A probe platen slides up and down on a ball guide at its right edge, and this guide fixes where the platen is. Your part joins the two. Take the centre of the carriage's face as datum.

The carriage is 32 mm wide and 58.8 mm tall, with four M3 threads, 4 mm deep, at ±12.5 mm both ways. Its face stands 16 mm off the wall behind. The platen's edge is 15 mm thick, centred on the datum's height and parallel to the carriage's face, 10 mm in front of it. It has two M5 threads, 16 mm deep, at ±24 mm to the sides, whose screws must come from the wall's side.

Expect 75 N in any horizontal direction. No play is allowed. One per station, 40 a year, in a clean lab.

The gap fixes the thickness at 10 mm, and flat, parallel faces matter more than strength at 75 N. The plate is 6061-T6, 64 mm wide and 45 mm high, milled in the vise and anodised.

The two M5 screws come through 5.5 mm holes at ±24 mm. At that distance their heads lie beside the carriage, 3.75 mm clear of it, in the 16 mm space to the wall. An M5 x 20 then has 10 mm of thread in the platen.

The carriage's threads are only 4 mm deep, and a screw that bottomed would clamp nothing. The four M3 holes are therefore counterbored 3.5 mm from the platen's side. That leaves 6.5 mm under the head, and an M3 x 10 enters 3.5 mm. These heads lie above and below the platen's edge, so they can be reached with the platen in place.

The part in OpenSCAD (millimetres):

```openscad
// Guide plate. Joins the right guide's carriage, on z = 0, to the platen's edge. x is up, and z points to the platen.

$fn = 96;
eps = 0.01;

BOTH = [-1, 1];
CLEAR_3 = 3.4;  // clearance holes
CLEAR_5 = 5.5;
SINK_3 = 6;  // counterbore for cap screws
GUIDE_SCREW = 12.5;
GUIDE_PLATE_L = 64;
GUIDE_PLATE_H = 45;
GUIDE_PLATE_T = 10;
GUIDE_PLATE_DX = 24;
GUIDE_GRIP = 6.5;

function corners(x, y) = [for (i = BOTH, j = BOTH) [i * x, j * y, GUIDE_PLATE_T]];

module drill(points, diameter, depth) {
    for (p = points)
        translate(p - [0, 0, depth])
            cylinder(d = diameter, h = depth + eps);
}

module counterbore(points, clear, sink, depth, sunk) {
    drill(points, clear, depth);
    drill(points, sink, sunk);
}

module slab(length, width, thickness, radius) {
    linear_extrude(thickness)
        offset(r = radius)
            square([length - 2 * radius, width - 2 * radius], center = true);
}

difference() {
    slab(GUIDE_PLATE_H, GUIDE_PLATE_L, GUIDE_PLATE_T, 3);
    counterbore(corners(GUIDE_SCREW, GUIDE_SCREW), CLEAR_3, SINK_3, GUIDE_PLATE_T + eps, GUIDE_PLATE_T - GUIDE_GRIP);
    drill([for (s = BOTH) [0, s * GUIDE_PLATE_DX, GUIDE_PLATE_T]], CLEAR_5, GUIDE_PLATE_T + eps);
}
```
